- Cross-piece of a camera yoke. A roll shaft holds its middle from behind, and two side arms reach forward from its ends to the camera.
- Shaft: a 24 mm flange with a centring pilot 4.97 mm in diameter and 2 mm long, and two M3 threads, 16 mm apart sideways and 4 mm deep.
- Arms: inner faces 160 mm apart, each with a level groove 1 mm deep and 8.1 mm high. Two M3 screws come through each arm, 6 mm apart fore and aft.
- The camera swings close in front, so nothing may stand out there.
- Landing at 4 g: 24 N on each arm, 80 mm in front of the bar.
- Outdoors, 200 a year.

Each arm bends the bar and also twists it, both with 24 × 80 = 1.9 N m. A solid aluminium bar, 12 mm deep and 8 mm high, takes this easily: about 20 MPa in bending at the centre hole and 11 MPa in torsion.

The bar is milled to 162 mm, so its ends enter both grooves by 1 mm. The grooves carry the twist. Two screws only 6 mm apart would otherwise have to hold it with over 300 N each. The ends are tapped M3, 7 mm deep.

In the middle, a 5 mm hole takes the shaft's pilot, and two 3.3 mm holes pass the flange screws. Their heads sink into 4 mm counterbores on the front, clear of the camera. The 8 mm left behind them lets an M3 × 12 screw fill the flange's thread.

The model, in build123d:

```python
"""Yoke bar."""

from build123d import *

M3_CLEAR = 3.3
BAR_W = 12
BAR_H = 8
BAR_SCREW = 3
BAR_CBORE, BAR_SINK = 5.8, 4  # no head stands in the camera's way
YOKE_HALF = 80
REGISTER = 1
BAR_HALF = YOKE_HALF + REGISTER
HUB_SCREW_R = 8
ROLL_PILOT_D = 5

with BuildPart() as bar:
    Box(2 * BAR_HALF, BAR_W, BAR_H)
    for side in (-1, 1):
        with Locations(*[Location((side * BAR_HALF, y, 0), (0, side * 90, 0)) for y in (-BAR_SCREW, BAR_SCREW)]):
            Hole(3 / 2, 7)
            Hole(2.5 / 2, 9)
    with Locations(Location((0, BAR_W / 2, 0), (-90, 0, 0))):
        Hole(ROLL_PILOT_D / 2, BAR_W)
        with GridLocations(2 * HUB_SCREW_R, 0, 2, 1):
            Hole(M3_CLEAR / 2, BAR_W)
    with Locations(Location((0, -BAR_W / 2, 0), (90, 0, 0))), GridLocations(2 * HUB_SCREW_R, 0, 2, 1):
        Hole(BAR_CBORE / 2, BAR_SINK)

result = bar.part
```
